- Closes the front of a 20 mm air cylinder, lets the piston rod through and stops the piston going out.
- Datum: its outer face, which rests on a retaining ring. The housing's seat is 22 mm across and ends in a step 5.0 mm in; beyond it the bore is 20 mm.
- Air enters from the side, 5 to 8 mm in, and must reach the piston.
- The piston's rubber bumper, 18 mm outside and 12.2 mm inside, must meet it 10.7 mm in. Peak blow 1.5 kN.
- Rod: 9.95 mm, sliding at up to 500 mm/s, with a 10 × 14 × 2.8 mm lip seal.
- Seal to the housing: O-ring 19 × 1.5 mm.
- 10 bar, -10 to 60 °C, greased once.
- 20,000 a year.

The collar seals outside and inside and guides the rod, so those diameters must share one axis. I turn it from 6061-T6 bar, with the seat, rod bore and both seal grooves in one chucking, and give it a trivalent passivation.

The flange is 21.93 mm across and 4.8 mm thick. That leaves 0.2 mm of end play, so the retaining ring can snap in. Its O-ring groove has a 19.7 mm root, which squeezes the cord by about a fifth.

Behind the flange a nose runs on to 10.7 mm, where the bumper lands. It is 18.6 mm across: wide enough to back the whole bumper, and narrow enough for air to pass around it in the 20 mm bore.

The lip seal sits near the outer face, behind a 10.4 mm lip that clears the rod. Nearly 6 mm of 10 mm bore behind it guides the rod.

The model, in build123d:

```python
"""Collar. The outer face lies on z = 0; air passes round the nose."""

from build123d import *

STROKE = 50
OVERTRAVEL = 0.5  # the stroke is 50, 0 to +1.5: no stack of tolerances may cut it short
TRAVEL = STROKE + OVERTRAVEL
BODY_L = 87
EDGE_R = 0.4
BREAK = 0.3
SEAT = 22
RING_EDGE = 1.5
RING_T = 1
MOUTH = 0.2
COVER_D, COVER_T = SEAT - 0.07, 4.8  # 0.2 of end play (0.05 at the limits) lets the ring snap in; the air holds the collar against it
GASKET_ROOT = 19.7
GASKET_SLOT = 2
ROD, NOSE, COLLAR_LIP = 10, 18.6, 10.4
ROD_SEAL_OD = 14
ROD_SEAL_SLOT = 3.15
ROD_SEAL_AT = 1.5
PISTON_L = 10
BUMPER_T = 3
COLLAR_Y = RING_EDGE + RING_T
COVER_Y = BODY_L - COLLAR_Y - COVER_T
COLLAR_L = COVER_Y - 2 * BUMPER_T - PISTON_L - TRAVEL - COLLAR_Y
UP, DOWN = (Align.CENTER, Align.CENTER, Align.MIN), (Align.CENTER, Align.CENTER, Align.MAX)


def sink(d, depth, start=0):
    """A flat-bottomed hole, or a groove from start to depth, under each location."""
    with Locations((0, 0, -start)):
        Cylinder(d / 2, depth - start, align=DOWN, mode=Mode.SUBTRACT)


def mouth(d, deep, start=0, slope=1):
    """The chamfer that leads into a hole of diameter d."""
    with Locations((0, 0, -start)):
        Cone(d / 2, d / 2 + deep * slope, deep, align=DOWN, mode=Mode.SUBTRACT)


def groove(root, outside, at, width):
    """An outside groove on a piece that is turned about z."""
    with BuildSketch(Plane.XZ) as section:
        with Locations((root / 2, at)):
            Rectangle((outside - root) / 2 + 1, width, align=Align.MIN)
    return section.sketch


with BuildPart() as collar:
    Cylinder(COVER_D / 2, COVER_T, align=UP)
    chamfer(collar.edges().filter_by(GeomType.CIRCLE), MOUTH)
    Cylinder(NOSE / 2, COLLAR_L, align=UP)
    fillet(collar.edges().filter_by(GeomType.CIRCLE).sort_by_distance((0, 0, COVER_T))[0], EDGE_R)
    chamfer(collar.edges().sort_by(Axis.Z)[-1], BREAK)
    revolve(groove(GASKET_ROOT, COVER_D, (COVER_T - GASKET_SLOT) / 2, GASKET_SLOT), mode=Mode.SUBTRACT)
    with Locations(Plane.YX):
        sink(ROD, COLLAR_L)
        sink(COLLAR_LIP, ROD_SEAL_AT)
        sink(ROD_SEAL_OD, ROD_SEAL_AT + ROD_SEAL_SLOT, ROD_SEAL_AT)
        mouth(COLLAR_LIP, BREAK)
    with Locations((0, 0, COLLAR_L)):
        mouth(ROD, BREAK)

result = collar.part
```
